- Carries two bristle tufts that sweep dirt from a room's edge toward a robot vacuum.
- Drive: an upright 5 mm shaft with a flat 1.9 mm from its axis. Over its last 8.7 mm, round and flat narrow by 0.6° a side, to 4.82 mm across at the end. It ends 9 mm above the floor and has a pilot hole for a 2.2 mm screw.
- The gearbox above has its underside 18.3 mm from the floor. Beyond 15 mm from the axis, the robot's own underside comes down to 10 mm from the floor.
- Tufts: barbed roots 2.48 mm thick and 4.2 mm long; free lengths 43 and 47 mm. The longer one must reach at least 75 mm from the axis, the shorter 60.
- 150 rpm; 0.18 N m if a tuft catches.
- Keep at least 5 mm above the floor. The owner replaces the part.
- Wet dirt, hair. 200,000 a year.

The tufts are too short to reach from the axis, so two curved arms bring their roots outward. The long tuft then ends at 80 mm, the short one at 64.

If the long tip catches, 0.18 N m / 80 mm = 2.3 N bends its arm. Where the arm leaves the hub, 3.4 mm wide and 3 high, that makes about 28 MPa. PA6 bears this and gives a little instead of snapping.

The middle is an open cup of 26 mm with a 2 mm floor, not a thick disc that would sink. Its central post takes 8.7 mm of the shaft, flat included, and one screw from below holds it, with the head sunk in the underside.

The sockets lie level and point 61° apart. Moulding them would need two slides in a small tool, so they are drilled in a jig: 2.4 mm wide and 5 deep, tight on the barbs. The wall above and below them is only about 0.9 mm. It can't grow upward: the sockets' tops, 9.7 mm from the floor, pass only 0.3 mm below the robot's underside.

The part in build123d (millimetres):

```python
"""Side hub."""

import math
from build123d import *

WALL = 2
THIN = 1.5
DRAFT = 0.6
SMALL_CLEAR = 2.5
CASE_DEPTH = 15.2
SHAFT_D = 5
SHAFT_FLAT = 1.9
SIDE_ANGLE = -26
SIDE_TOP = 35
SIDE_HUB_D, SIDE_HUB_Z = 26, 5.5
SIDE_ARMS = ((-7, 8), (-6, 16), (-1, 22.5)), ((6, 8), (18, 9.5), (30, 4.5))  # arcs, from the hub's centre
TUFT_ANGLES = (35.5, -25.5)
TUFT_ROOT = (2.4, 5)
FERRULE = 6


def polar(r, angle, at=(0, 0)):
    return at[0] + r * math.cos(math.radians(angle)), at[1] + r * math.sin(math.radians(angle))


def heading(a, b):
    return math.degrees(math.atan2(b[1] - a[1], b[0] - a[0]))


def disc(d, at=(0, 0)):
    return Face(Wire.make_circle(d / 2, Plane((*at, 0))))


def discs(d, places):
    return [disc(d, at) for at in places]


def polygon(points, r=0):
    face = upward(Face(Wire.make_polygon(points)))
    return face.fillet_2d(r, face.vertices()) if r else face


def rectangle(x0, y0, x1, y1, r=0):
    return polygon([(x0, y0), (x1, y0), (x1, y1), (x0, y1)], r)


def lane(way, width):
    """A strip of even width along straight runs."""
    heads = [heading(a, b) for a, b in zip(way, way[1:])]
    bends = [(a, (b - a + 180) % 360 - 180) for a, b in zip([heads[0], *heads], [*heads, heads[-1]])]
    left, right = ([polar(side * width / 2 / math.cos(math.radians(turn / 2)), a + turn / 2 + 90, p) for p, (a, turn) in zip(way, bends)] for side in (1, -1))
    return polygon(right + left[::-1])


def upward(face):
    return face if face.normal_at().Z > 0 else -face


def flatted(play):
    """The section of a 5 mm shaft with its flat toward +x, larger by play."""
    return disc(SHAFT_D + play) & rectangle(-SHAFT_D, -SHAFT_D, SHAFT_FLAT + play / 2, SHAFT_D)


def prisms(sketch, z0, z1, draft=DRAFT):
    """The sketch, true at z0, drawn to z1 and narrowing by the draft."""
    solids = []
    for face in (f for s in (sketch if isinstance(sketch, list) else [sketch]) for f in s.faces()):
        solid = Solid.extrude(Pos(0, 0, z0) * face, (0, 0, z1 - z0))
        if draft:
            sides = [f for f in solid.faces() if abs(f.normal_at().Z) < 0.5]
            solid = solid.draft(sides, Plane((0, 0, z0), z_dir=(0, 0, z1 - z0)), draft)
        solids.append(solid)
    return solids


def pad(sketch, z0, z1, draft=DRAFT, on=Plane.XY):
    add([on.location * solid for solid in prisms(sketch, z0, z1, draft)])


def pocket(sketch, z0, z1, draft=DRAFT, on=Plane.XY):
    add([on.location * solid for solid in prisms(sketch, z0, z1, draft)], mode=Mode.SUBTRACT)


def holes(d, places, z0, z1, on=Plane.XY):
    pocket(discs(d, places), z0, z1, 0, on)


def turned(*profile):
    """A body of revolution about z through (radius, z) corners; a third number rounds that corner."""
    with BuildPart() as body:
        with BuildSketch(Plane.XZ) as section:
            add(polygon([p[:2] for p in profile]))
            for *corner, r in (p for p in profile if len(p) > 2):
                fillet(section.vertices().sort_by_distance(corner)[0], r)
        revolve(axis=Axis.Z)
    return body.solid()


def tuft_place(k):
    """The mouth of an arm's socket; z runs along the tuft."""
    return Plane((*polar(FERRULE, TUFT_ANGLES[k], SIDE_ARMS[k][-1]), SIDE_HUB_Z + 2.1), x_dir=(*polar(1, TUFT_ANGLES[k] + 90), 0), z_dir=(*polar(1, TUFT_ANGLES[k]), 0))


def side_hub_blank():
    z, r, top = SIDE_HUB_Z, SIDE_HUB_D / 2, SIDE_TOP - CASE_DEPTH - THIN - 2.2
    with BuildPart() as hub:
        add(turned((0, z), (r - 0.1, z), (r - 0.4, top), (r - 2, top), (r - 2.2, z + WALL), (4.7, z + WALL), (4.5, top + 1.6), (0, top + 1.6)))
        for points, angle in zip(SIDE_ARMS, TUFT_ANGLES):
            middle = Edge.make_three_point_arc(*points)
            sides = [Edge.make_three_point_arc(*(middle @ t + (middle % t).cross(Vector(0, 0, way * 1.7)) for t in (0, 0.5, 1))) for way in (1, -1)]
            band = upward(Face(Wire([*sides, *(Edge.make_line(sides[0] @ t, sides[1] @ t) for t in (0, 1))])))
            pad(band, z, z + 3, 0)
            pad(lane([polar(-1.5, angle, points[-1]), polar(FERRULE, angle, points[-1])], 4.8), z, z + 4.2)
        pocket(Rot(0, 0, SIDE_ANGLE) * flatted(0.1), top + 1.6, z + 3.5)
        holes(4.8, [(0, 0)], z, z + WALL)
        holes(SMALL_CLEAR, [(0, 0)], z, z + 3.5)
    return hub.part


with BuildPart() as hub:
    add(side_hub_blank())
    for k in range(2):
        holes(TUFT_ROOT[0], [(0, 0)], 1, -TUFT_ROOT[1], tuft_place(k))

result = hub.part
```
